- Where it works: inside a robot's elbow, under the heads of the screws that fix an aluminium link to its reducer.
- Datum: joint axis, on the spot face where the heads bear.
- Spot face: 61.8 across, on a 5.5 mm web of cast A356. The way in is a 62 bore.
- Screws: eight M6, class 12.9, on a 32 circle, first at 0°; heads 10 across; about 14 kN each.
- A 5 mm locating pin, 21 from the axis between two screws, ends 0.5 below the face.
- The joint passes up to 96 N m by friction.
- Enclosed and dry.
- 250 a year.

An M6 head is 10 across, but its bearing face only about 9.4, which leaves 35 mm² round the clearance hole. At 14 kN that is about 400 MPa, and cast A356 would yield, let the screws slacken and lose the friction that carries the torque. A hard layer has to spread the force.

One ring does it better than eight washers: it can't turn, and it goes in as a single piece. It is laser-cut from 2 mm S355, whose yield is 355 MPa. The head pressure is above that, but the steel round a head holds it in, and handbooks allow S355 some 700 MPa there. Through 2 mm the force spreads to about 13.4 across. Less the overlap with its neighbours and the open middle, that is some 96 mm² a screw, or about 146 MPa on the aluminium.

The outside is 61.3, so the ring passes the bore and the spot face centres it. The eight holes are 6.6. The middle is open at 21.4, which leaves 2 mm inside the holes. There is no hole for the pin: it ends below the face, and the ring covers it. Tumbling takes off the burrs, and the ring is blackened.

The part in build123d (millimetres):

```python
"""Elbow clamp ring."""

import math
from collections import namedtuple
from build123d import *

STOCK = 2  # machining stock on cast faces
FLOAT = 0.5
PITCH = {2.5: 0.45, 3: 0.5, 4: 0.7, 5: 0.8, 6: 1, 8: 1.25, 10: 1.5}
CLEAR = {2.5: 2.9, 3: 3.4, 4: 4.5, 5: 5.5, 6: 6.6, 8: 9, 10: 11}
Bore = namedtuple("Bore", "d top bottom fit", defaults=[False])  # a fit is H7 and has a lead-in
Holes = namedtuple("Holes", "m points top depth through", defaults=[False])  # for screws of size m


def polar(radius, angle, centre=(0, 0)):
    return centre[0] + radius * math.cos(math.radians(angle)), centre[1] + radius * math.sin(math.radians(angle))


def ring(pcd, count, first=0, centre=(0, 0)):
    return [polar(pcd / 2, first + 360 * k / count, centre) for k in range(count)]


Pin = namedtuple("Pin", "d length out kind", defaults=["Dowel"])
LARGE_PIN = Pin(5, 12, 5, "Diamond pin")
Cup = namedtuple("Cup", "size ratio od flange pcd screws screw pilot reach out disc out_pcd out_screws out_screw spigot pin out_pin grams")
CUP_20 = Cup(20, 80, 93, 10, 82, 8, 5, 72, 28, 58, 12, 32, 8, 6, 58, LARGE_PIN, LARGE_PIN, (590, 310, 80))
Bearing = namedtuple("Bearing", "name d od width ridge", defaults=[0])
B688 = Bearing("688", 8, 16, 5)
B6901 = Bearing("6901", 12, 24, 6)
B6810 = Bearing("6810", 50, 65, 7, 2)
Seal = namedtuple("Seal", "d od width")
LARGE_SEAL = Seal(12, 22, 7)
Input = namedtuple("Input", "tail main seal spigot rim cover boss hub seat wheel_from wheel_to sink key key_length screw")
LARGE_INPUT = Input(B688, B6901, LARGE_SEAL, 2.5, 4, 7, 11, -20, 10, 11.5, 22.5, 0, 3, 8, 4)
Stub = namedtuple("Stub", "bearing flange thick pcd screws screw pilot_length shoulder journal bore")
LARGE_STUB = Stub(B6810, 86, 4, 76, 6, 4, 8, 54.5, 11.5, 42)
Pitch = namedtuple("Pitch", "unit input stub tongue fork seat rim web ring")
J3 = Pitch(CUP_20, LARGE_INPUT, LARGE_STUB, 46.5, 49, 58, 86, 5.5, 2)
RIGHT = Location()


def broken(profile):
    """The corners of a profile as one point, a chamfer's two or an arc's three. A corner (radius, z, size) has a chamfer, or a radius if the size is negative."""
    points = []
    for before, (r, z, *edge), after in zip(profile[-1:] + profile[:-1], profile, profile[1:] + profile[:1]):
        here = Vector(r, 0, z)
        a, b = [(Vector(p[0], 0, p[1]) - here).normalized() for p in (before, after)]
        size, half = edge[0] if edge else 0, math.radians(a.get_angle(b)) / 2
        if size < 0:
            reach = -size / math.tan(half)
            points.append([here + a * reach, here - (a + b).normalized() * size * (1 / math.sin(half) - 1), here + b * reach])
        else:
            points.append([here + a * size, here + b * size] if size else [here])
    return points


def half_section(profile):
    """The face in XZ that a turned piece is revolved from."""
    points, edges = broken(profile), []
    for corner, following in zip(points, points[1:] + points[:1]):
        if len(corner) > 1:
            edges.append(Edge.make_three_point_arc(*corner) if len(corner) == 3 else Edge.make_line(*corner))
        if (following[0] - corner[-1]).length > 1e-6:
            edges.append(Edge.make_line(corner[-1], following[0]))
    return Face(Wire(edges))


def turned(profile):
    return Solid.revolve(half_section(profile), 360, Axis.Z)


def cut_taps(holes, side=RIGHT):
    """Tapped holes in the part being built; a blind one is drilled three pitches deeper."""
    r, core, drilled = holes.m / 2, (holes.m - PITCH[holes.m]) / 2, holes.depth + 3 * PITCH[holes.m]
    end = [(0, -holes.depth)] if holes.through else [(core, -holes.depth), (core, -drilled), (0, -drilled - 0.36 * core)]
    hole = turned([(0, 0), (r, 0), (r, -holes.depth), *end])
    add([side * Pos(x, y, holes.top) * hole for x, y in holes.points], mode=Mode.SUBTRACT)


def output_face(j):
    return j.seat - j.unit.reach


def output_holes(j):
    return Holes(j.unit.out_screw, ring(j.unit.out_pcd, j.unit.out_screws), output_face(j), j.web + STOCK)


def bearing_floor(j):
    return j.seat - j.stub.journal - j.stub.bearing.width - FLOAT


def bearing_seat(j):
    """The seat in which the support bearing floats, the way for the output screws behind it, and the face for their ring."""
    od, floor, heads = j.stub.bearing.od, bearing_floor(j), j.web - output_face(j)
    return [Bore(od + 8, j.tongue + 1, j.tongue - 0.5), Bore(od, j.tongue - 0.5, floor, True), Bore(od - 3, floor, floor - 7), Bore(od - 3.2, heads + STOCK + 1, heads)]


def disc_face(d, at=(0, 0)):
    return Face(Wire.make_circle(d / 2, Plane((*at, 0))))


def flat(face, thick, holes, *openings, taps=()):
    """A piece cut from sheet, with clearance holes for the given screws."""
    with BuildPart() as piece:
        with BuildSketch():
            add(face)
            for opening in openings:
                add(opening, mode=Mode.SUBTRACT)
            with Locations(holes.points):
                Circle(CLEAR[holes.m] / 2, mode=Mode.SUBTRACT)
        extrude(amount=thick)
        for tapped in taps:
            cut_taps(tapped)
    return piece.part


j = J3

result = flat(disc_face(bearing_seat(j)[-1].d - 0.5), j.ring, output_holes(j), disc_face(j.unit.out_pcd - CLEAR[j.unit.out_screw] - 2 * j.ring))
```
